We need a clamp for the rubber sheet that closes the oil reservoir on a robot hand. Datum is the reservoir's front face, which is 70 mm across and has eight M3 threads, 8 mm deep, on a 62 mm circle.

The sheet's flat rim is 1 mm thick and lies in a recess 0.8 mm deep. At its outer edge it carries a bead on the oil side, 2 mm wide and 2.8 mm high with the rim's own thickness, which lies in a groove 2.25 mm deep from the datum. Its free dome starts at 48 mm diameter and bulges forward through the clamp, up to 30 mm high, each time the fingers empty. The oil behind it reaches 0.13 MPa and acts out to the rim's 56 mm.

A thin clear cap slips over the outside from the front. It fits a 70 mm edge and must lie flat on the clamp's front face. The hand works indoors, and we make two a year.

The oil pushes with 0.13 MPa over a 56 mm circle, about 320 N or 40 N a screw, so strength is easy. What matters is an even squeeze and a kind edge for the rubber.

I turn the ring from 6061 aluminium, 70 mm outside and 48 mm inside, then drill it for eight M3 screws. Its flat back presses the 1 mm rim into the 0.8 mm recess, a squeeze of 0.2 mm all round. It also presses the 2.8 mm bead into its 2.25 mm groove, and this squeeze of 0.55 mm makes the seal. The bead is too thick to slip out through the 0.8 mm gap, so it holds the sheet as well. The inner edge on that side has a 1 mm chamfer, because the sheet bends over it at every stroke and a sharp corner would cut it.

The bore's front edge is rounded to a 1 mm radius. A dome 30 mm high on a 48 mm foot would swell to 49.2 mm across, so the rubber presses on the bore and bends over the front edge too, and a sharp corner would cut it there as well.

The thickness of 6 mm comes from the screw heads. They must lie below the front face for the cap to sit flat. Seats 3.2 mm deep hide the 3 mm heads and leave 2.8 mm of metal under them.

The part in FreeCAD (millimetres):

```python
"""Reservoir ring."""

import math
import FreeCAD as App
import Part
from FreeCAD import Vector

RESERVOIR_D, RESERVOIR_OPEN, RESERVOIR_SCREW_R, RESERVOIR_SCREWS = 70, 48, 31, 8
CLAMP_T, CLAMP_SEAT, CLAMP_LIP, CLAMP_ROUND = 6, 2.8, 1, 1
CLEAR = {2: 2.4, 2.5: 2.9, 3: 3.4, 4: 4.5, 5: 5.5}
Z = Vector(0, 0, 1)


def polar(r, angle):
    return r * math.cos(math.radians(angle)), r * math.sin(math.radians(angle))


def circle_edge(shape, r, z):
    return [e for e in shape.Edges
            if isinstance(e.Curve, Part.Circle)
            and abs(e.Curve.Radius - r) < 1e-4
            and abs(e.Curve.Center.z - z) < 1e-4]


RESERVOIR_CIRCLE = [polar(RESERVOIR_SCREW_R, (k + 0.5) * 360 / RESERVOIR_SCREWS) for k in range(RESERVOIR_SCREWS)]
CLAMP_HOLES = [Part.makeCylinder(CLEAR[3] / 2, CLAMP_T, Vector(*p, CLAMP_T), -Z) for p in RESERVOIR_CIRCLE]
CLAMP_HEAD_SEATS = [Part.makeCylinder(6 / 2, CLAMP_T - CLAMP_SEAT, Vector(*p, CLAMP_T), -Z) for p in RESERVOIR_CIRCLE]

ring = Part.makeCylinder(RESERVOIR_D / 2, CLAMP_T).cut(Part.makeCylinder(RESERVOIR_OPEN / 2, CLAMP_T))
ring = ring.makeChamfer(CLAMP_LIP, circle_edge(ring, RESERVOIR_OPEN / 2, 0))  # the lip over which the sheet bulges
ring = ring.makeFillet(CLAMP_ROUND, circle_edge(ring, RESERVOIR_OPEN / 2, CLAMP_T))  # the front edge, on which the full dome leans
for hole in CLAMP_HOLES + CLAMP_HEAD_SEATS:
    ring = ring.cut(hole)

result = ring.removeSplitter()
Part.show(result)
```
